A robotic mower is stopped by hand with a large button on its top. This part is the button's cap, which works a sealed switch below it.

Datum: the centre of the well's floor, z up.
- The well is 39.8 mm across. The panel round it slopes by 10 degrees and crosses the axis at z = 8.5.
- A square guide runs down through the floor, 8.8 mm wide at the top and 8.4 mm at its end, z = -16.5.
- A coil spring, 14.2 mm outside and of 0.9 mm wire, stands on the floor. It is 9.5 mm high at rest and lifts with about 4 N.
- The switch's plunger ends at z = -21.3. It must be reached within 0.5 mm, and needs no more than 2.5 mm of travel. It bottoms after 2.6 mm.
- A push of 150 N must not reach the switch.
- The top stands 4 to 8 mm over the panel, is found at a glance, and can't turn or come out.
- Sun and rain; 3,000 a year.

The cap has to guide itself, return, and stop before it harms the switch. I mould it in red ASA, which stands sun and rain.

The skirt is 39 mm across at its edge, about 0.4 mm clear of the well all round. It ends 2.5 mm above the floor, so a hard push lands on the well and not on the plunger. The top follows the panel's 10 degree slope, 6 mm above it, with its edge rounded by 3 mm for the palm. Top and skirt are 2.4 mm thick.

A square stem keeps the sloping top from turning. It has the same draft as its guide, so the gap stays near 0.2 mm along its length. With 0.3 mm, a push at the cap's edge over a corner of the stem would lean that edge down by 0.9 mm, and could leave the plunger only 2.5 - 0.9 - 0.5 = 1.1 mm of travel. The stem ends level with the guide and has a 3.4 mm hole for a thread-forming screw. A washer under the screw, 1 mm thick, holds the cap in. A standard 4.2 mm pan head is 3.1 mm high and would meet the plunger only after 21.3 - 16.5 - 1 - 3.1 = 0.7 mm, which misses the 0.5 mm allowed. So a shim ring 5 x 10 x 0.5 goes between head and washer, and leaves 0.2 mm, or 0.5 mm under a head at its lower limit of 2.8 mm.

The plunger's travel is too short for a switch that needs the full 2.5 mm. It goes down 2.3 mm before the skirt lands, 0.2 mm less than such a switch needs, and only about 2.5 - 0.6 - 0.2 = 1.7 mm when the palm strikes the cap's edge, because the cap leans in its guide and that edge lands up to 0.6 mm early. The lowest head takes another 0.3 mm from both, which leaves about 1.4 mm at the edge. A longer stroke would bottom the plunger. I therefore ask the switch's designer for one of the same height and travel whose contacts all open within 1 mm. That leaves 0.4 mm for the tolerances of the mouldings. With a switch that opens later, a push at the edge might not stop the mower, so none may be fitted in its place. Until such a switch is settled, the travel is a miss, and the cap must not be made. The model below is of the cap alone.

A ring inside, 9.5 mm above the well's floor, seats the spring.

CAD program (FreeCAD, mm):

```python
"""Cap of the stop button. z is up; the centre of the well's floor, the brief's datum, lies at (0, STOP_Y, WELL_Z)."""

import math
import FreeCAD as App
import Part
from FreeCAD import Vector

DRAFT = 0.6  # on bosses, ribs and bores
PILOT = 3.4
KEYPAD = App.Placement(Vector(0, -29, 254.5), App.Rotation(Vector(1, 0, 0), -10))  # the face of the panel round the well
STOP_Y, STOP_D, STOP_PROUD, STOP_TRAVEL = -49, 39, 6, 2.5
WELL_Z = 249.5
STEM = 8
STEM_Z = 233
STOP_SEAT_Z = 259


def tan(angle):
    return math.tan(math.radians(angle))


def oblong(x, y, width, length, radius, z):
    """A rectangular wire with rounded corners, centred on (x, y)."""
    arcs = []
    for k, (a, b) in enumerate(((1, 1), (-1, 1), (-1, -1), (1, -1))):
        centre = Vector(x + a * (width / 2 - radius), y + b * (length / 2 - radius), z)
        arcs.append(Part.makeCircle(radius, centre, Vector(0, 0, 1), 90 * k, 90 * (k + 1)))
    edges = []
    for arc, following in zip(arcs, arcs[1:] + arcs[:1]):
        edges += [arc, Part.makeLine(arc.Vertexes[-1].Point, following.Vertexes[0].Point)]
    return Part.Wire(edges)


def cone(low_radius, high_radius, low, high):
    """An upright cone on the button's axis."""
    return Part.makeCone(low_radius, high_radius, high - low, Vector(0, STOP_Y, low))


def peg(root, tip, diameter, draft=DRAFT):
    """Round boss or core pin; the diameter is that at the tip."""
    return cone(diameter / 2 + (tip - root) * tan(draft), diameter / 2, root, tip)


def blunted(part, low, radius):
    """A part with its edges above a height rounded."""
    return part.makeFillet(radius, [e for e in part.Edges if e.BoundBox.ZMin > low])


def pilot(mouth, end, diameter=PILOT, land=0.8):
    """Cored hole for a thread-forming screw: a lead-in, and draft beyond."""
    r, taper = diameter / 2, (end - mouth - land) * tan(DRAFT)
    lead_in = cone(r + 0.5, r, mouth, mouth + land)
    return lead_in.fuse(cone(r, r - taper, mouth + land, end))


def under_keypad(height):
    return Part.makeBox(200, 200, 80 + height, Vector(-100, -100, -80)).transformed(KEYPAD.toMatrix())


skirt = WELL_Z + STOP_TRAVEL
button = peg(skirt, 272, STOP_D - 0.7, 1).common(under_keypad(STOP_PROUD))
button = blunted(button, skirt + 1, 3)

core = peg(skirt - 1, 272, STOP_D - 5.5, 1).common(under_keypad(STOP_PROUD - 2.4))
button = button.cut(blunted(core, skirt + 1, 1.2))

seat = cone(7.4, 7.5, STOP_SEAT_Z, 266).cut(cone(5.9, 5.8, STOP_SEAT_Z, 266))  # for the spring

# square, so that the cap can't turn, and close in its guide, so that it leans little
width, taper = STEM + 0.75, (266 - STEM_Z) * tan(DRAFT)
stem = Part.makeLoft([
    oblong(0, STOP_Y, width - 2 * taper, width - 2 * taper, 2 - taper, STEM_Z),
    oblong(0, STOP_Y, width, width, 2, 266),
], True, True)

button = button.multiFuse([solid.common(under_keypad(STOP_PROUD - 1)) for solid in (seat, stem)]).removeSplitter()
button = button.cut(pilot(STEM_Z, STOP_SEAT_Z + 1))  # for the screw, with the washer and a 0.5 mm shim ring under its head

result = button
Part.show(result)
```
